Four of these hold a 6 mm support plate in front of a gripper's 5 mm frame plate, over an air slide whose housing stands 43 mm off the frame. The support plate should lie as close over that housing as it can without touching. Both plates have 6.6 mm holes on each post's axis, countersunk in the support plate, and the slide's foot comes within 13 mm of that axis. At worst each post takes 280 N along its length and 104 N sideways at the support plate. The place is wet with emulsion, and we need eight a year.

The housing stands 43 mm off the frame, so the post is 44 mm long and leaves 1 mm between housing and plate. It is a plain round bar of 303 stainless, turned to length: easy to cut, and safe in emulsion without a coating.

Both plates have clearance holes, so each end is tapped M6 and a screw comes in from either side. The threads are 13 mm deep, and the two tapped holes leave solid metal between them.

At 16 mm diameter the post has a broad face on each plate and stays 5 mm clear of the slide's foot. If it stood as a free cantilever, 104 N at 44 mm would make 4,600 Nmm at its foot. There, with the threaded hole taken out, the section modulus is 394 mm³, so the stress is 12 MPa. The 280 N along it adds less than 2 MPa.

The model, in CadQuery:

```python
"""Support post."""

import cadquery as cq

SUPPORT_POST = (16, 44)
PITCH = {6: 1}

size, depth = 6, 13
core = size - PITCH[size]
core_depth = depth + 3.5 * PITCH[size]

result = (
    cq.Workplane("XY")
    .circle(SUPPORT_POST[0] / 2)
    .extrude(SUPPORT_POST[1])
    .faces("|Z")
    .edges()
    .chamfer(0.5)
)

for end in (">Z", "<Z"):
    result = (
        result.faces(end).workplane(origin=(0, 0, 0)).hole(size, depth)
        .faces(end).workplane(origin=(0, 0, 0)).hole(core, core_depth)
    )
```
